Stray pistol rounds, 8 g at 360 m/s, must not reach the head of a target robot or the foot of the target above it. Design the plate that stops them.

Heights count from the head's underside, widths from the lane's middle. The head is 180 mm wide, 235 high and 370 long. On its right side a battery box reaches out to 112 and a cable plug to 129; the plug sits 112 high and 245 behind the head's front. The target's foot is 580 wide, from 325 to 450 high, and holds sensors out to 200 mm each side. The printed paper starts at 475 and must stay visible. Armour below ends at -15.

Two brackets carry the plate from behind, 190 mm apart. Their edges lean 20 degrees toward the shooter and put the plate's back 60 mm ahead of the head's front at height 0. The head must stay covered up to 5 degrees off the lane's axis.

Keep within 680 mm of width. The robot is overweight already, so every kilogram counts; 150 a year.

The head is narrow and the target's foot is wide, so the plate is a T. Its stem is 320 mm wide and its crossbar 600 x 170. That weighs 13.0 kg, where a full 600 x 500 rectangle would weigh 18.8.

The material is 8 mm wear steel of 450 HB, to be proved by firing. It is laser-cut and stays flat, because this steel is hard to fold and a flat face throws splash evenly downward at this lean. Edges are ground on both faces, corners have a 4 mm radius, and the brackets are welded on with low-hydrogen wire.

Leaning 20 degrees, its 500 mm span from -17 to about 455. It overlaps the armour below by 2 mm and stays under the paper. The crossbar begins at 293.

The head's rear corner is 70 mm inside the stem's edge and about 500 behind it, so it is covered to 8 degrees. The battery box is covered to about 9. The cable plug sets the stem's width: it ends 31 mm inside the edge and 350 behind it, which covers it to the 5 degrees required. A 300 mm stem would save 0.4 kg, but it would leave only 21 mm and cover the plug to 3.4 degrees. The foot's outer rear corners are covered to 1 degree only, but the sensors sit well inside.

CAD program (build123d, mm):

```python
"""Shield, drawn flat: its front face is z = 0, and y runs up the plate from the lower edge, which stands at height -17 on the robot."""

from build123d import *

ARMOUR_T = 8
SHIELD_W = 600
SHIELD_BAR = 170
SHIELD_STEM = 320  # covers the cable plug beside the head to 5 degrees off the lane's axis
SHIELD_H = 500


def outline(points):
    """A face through the points, in either sense."""
    face = Face(Wire.make_polygon(points))
    return face if face.normal_at().Z > 0 else Face(Wire.make_polygon(points[::-1]))


neck = SHIELD_H - SHIELD_BAR
half = [(SHIELD_STEM / 2, 0), (SHIELD_STEM / 2, neck), (SHIELD_W / 2, neck), (SHIELD_W / 2, SHIELD_H)]
with BuildPart() as shield:
    with BuildSketch() as blank:
        add(outline(half + [(-x, y) for x, y in half[::-1]]))
        fillet(blank.vertices(), ARMOUR_T / 2)
    extrude(amount=-ARMOUR_T)

result = shield.part
```
